Our gripper hangs from a beam of thin folded steel, which can't locate itself on the robot. Please design the piece between the beam and the tool flange, 100 a year.

The flange is 200 across, with a 100 H7 recess 8 deep. On its 160 circle it has a 12 dowel at 0° and M12 threads every 30° from there; we use those at 30°, 90° and so on. The beam's top is flat and has matching holes for these six screws. On the same circle it also has 10 dowel holes at 60° and 240°, and holes for M8 screws at 120° and 300°, which keep the piece on the beam when the gripper is off.

Gripper and load weigh 160 kg, and the tool axis can twist with 950 N m. Every kilo here comes off the payload. The gripper must return to the same place after a swap.

A disc turned from 6061-T6, 200 across and 20 thick, covers the flange's whole face and weighs about 1.8 kg. In steel it would be about 5 kg, taken from the packs.

A spigot on top centres it in the flange. It is 6 high, so it can't touch the bottom of the 8 deep recess. It is also 0.12 under the recess's size: with a dowel beside it, a tight spigot would make the gripper hard to put on. The 12 dowel fixes the angle.

The six M12 screws run right through and clamp beam and disc to the flange, so the twist passes by friction: 950 N m at 80 mm is 12 kN over six screws.

The 10 dowel holes are blind, 13 deep from the beam's side, which keeps the dowels from working up. Two M8 threads take the screws that hold the beam.

The model, in CadQuery:

```python
"""Adapter."""

import math
import cadquery as cq

CLEAR = {3: 3.4, 4: 4.5, 5: 5.5, 6: 6.6, 8: 9, 10: 11, 12: 13.5, 16: 17.5, 20: 22}
LEAD = 1  # lead-in chamfer of seats and spigots
SPIGOT_PLAY = 0.12  # off a spigot that has a dowel beside it, so that both go in


def polar(r, angle):
    return r * math.cos(math.radians(angle)), r * math.sin(math.radians(angle))


def circle(d, count):
    return [polar(d / 2, 360 * k / count) for k in range(count)]


FLANGE_D = 200
FLANGE_RECESS = 100
FLANGE_PLACES, FLANGE_DOWEL_D = circle(160, 12), 12
FLANGE_DOWEL = FLANGE_PLACES[:1]
FLANGE_HOLES = FLANGE_PLACES[1::2]
ADAPTER_T, ADAPTER_SPIGOT = 20, 6
ADAPTER_DOWELS, ADAPTER_DOWEL_D, ADAPTER_SCREWS = FLANGE_PLACES[2::6], 10, FLANGE_PLACES[4::6]


def turned(*profile):
    """The solid that a profile of (radius, z) makes about z."""
    return cq.Workplane("XZ").polyline(profile).close().revolve(360, (0, 0, 0), (0, 1, 0))


DOWEL_DEEP = 11
ADAPTER_PROFILE = [(0, -ADAPTER_T), (FLANGE_D / 2 - LEAD, -ADAPTER_T), (FLANGE_D / 2, LEAD - ADAPTER_T), (FLANGE_D / 2, -LEAD), (FLANGE_D / 2 - LEAD, 0), ((FLANGE_RECESS - SPIGOT_PLAY) / 2, 0),
                   ((FLANGE_RECESS - SPIGOT_PLAY) / 2, ADAPTER_SPIGOT - LEAD), ((FLANGE_RECESS - SPIGOT_PLAY) / 2 - LEAD, ADAPTER_SPIGOT), (0, ADAPTER_SPIGOT)]

adapter = (
    turned(*ADAPTER_PROFILE)
    .copyWorkplane(cq.Workplane("XY", origin=(0, 0, -ADAPTER_T)))
    .pushPoints(FLANGE_HOLES).circle(CLEAR[12] / 2).cutBlind(ADAPTER_T)
    .pushPoints(FLANGE_DOWEL).circle(FLANGE_DOWEL_D / 2).cutBlind(ADAPTER_T)
    .pushPoints(ADAPTER_DOWELS).circle(ADAPTER_DOWEL_D / 2).cutBlind(DOWEL_DEEP + 2)
    .pushPoints(ADAPTER_SCREWS).circle(8 / 2).cutBlind(ADAPTER_T)
)

result = adapter
```
